Curved glass panes run along both edges of a van's roof, and near each of three steel roof hoops the glass needs a support of its own, because the hoop, 40 mm wide along the van, bends down into the side with a 340 mm corner and leaves the glass. The support stands against the hoop's flank, centred 745 mm from the van's middle, and must follow the pane's underside, an arc of 2,278 mm radius across the van, over about 300 mm, leaving 4 mm for a foam bonding tape 24 mm wide and 4.5 mm thick before it is pressed. Along the van the glass also slopes down away from the hoop, by about 7° at the front hoop and 3 to 5° at the two behind it. At the front hoop two panes meet over the middle of the tape, 3 mm apart. Wind suction and washing load it with up to 400 N, up or down; 1,200 a year.

What counts here is a true arc under the glass; the load is small. I use the 40 × 40 × 2 square tube in S355, which welds to the steel hoop and gives the 24 mm tape a flat back with room to spare.

The tube is rolled to 2,254 mm at its centre line: 2,278 less 4 mm for the tape and 20 mm for half the tube. It is 310 mm long, so the 300 mm tape ends just short of the cut ends.

The curve is a single radius in one plane and the piece is symmetric, so the same part serves left and right at all three hoops. Its inner end lies beside the hoop's upper run and is welded there; the outer end reaches on under the pane where the hoop has dropped away. Set upright against the hoop's flank, the tube would miss the glass's slope along the van: at the front hoop the gap would grow by 24 × tan 7° = 2.9 mm across the tape, from 2.5 to 5.5 mm, and the 4.5 mm tape would hardly touch the pane on the hoop's side. So each bearer is welded leaning, with its back parallel to the glass. Its lower edge then touches the hoop near the outer end, where the hoop bends down past it. Beside the upper run of the front hoop this leaves a gap of 2 mm at the hoop's lower edge and 4 mm at the top, and less at the other two; the weld runs along that lower edge, its leg longer by the gap. At the front hoop the lean also carries the middle of the tube's back about 5 mm away from the hoop. There the tape is laid 4 mm nearer the hoop, up to the edge of the tube's 32 mm flat, and its middle stays within 1 mm of the seam between the panes. The tube's far side reaches nearly 4 mm further along the van there, and about 2 mm at the next hoop, and at both the cabin's trim wall is notched round it with only 2 mm to spare: I ask that wall's designer to make the notch at the front hoop 4 mm wider and the one at the next hoop 2 mm wider, on the side away from the hoop. The model below draws the tube alone, whose shape the lean doesn't change. Paint follows after welding.

CAD program (OpenSCAD, mm):

```openscad
// Glass bearer. The origin is the middle of the tube's centre line; x runs across the van, z along it, and the glass lies on the -y side.
// It is welded on leaning about x, with its back parallel to the glass.

$fn = 96;

CROWNS = [[26, 1420], [50, 1680], [82, 2280]];  // radius across the body, by the slope of the centre line
SKIN = 2;
BEARER_HALF = 155;
TUBE = 40;
WALL = 2;
TAPE_GAP = 4;
BOW_IN = SKIN + TAPE_GAP + TUBE / 2;

module rounded_square(w, h, r) {
    offset(r = r) square([w - 2 * r, h - 2 * r], center = true);
}

module box(w, h, wall) {
    r = 2 * wall;
    difference() {
        rounded_square(w, h, r);
        rounded_square(w - 2 * wall, h - 2 * wall, r - wall);
    }
}

// A bent piece with its middle at the origin, curving towards +y.
module bow(r, half_span) {
    half_turn = asin(half_span / r);
    translate([0, r, 0])
        rotate([0, 0, -90 - half_turn])
            rotate_extrude(angle = 2 * half_turn, $fn = 2880)
                translate([r, 0])
                    children();
}

bow(CROWNS[len(CROWNS) - 1][1] - BOW_IN, BEARER_HALF)
    box(TUBE, TUBE, WALL, $fn = 96);
```
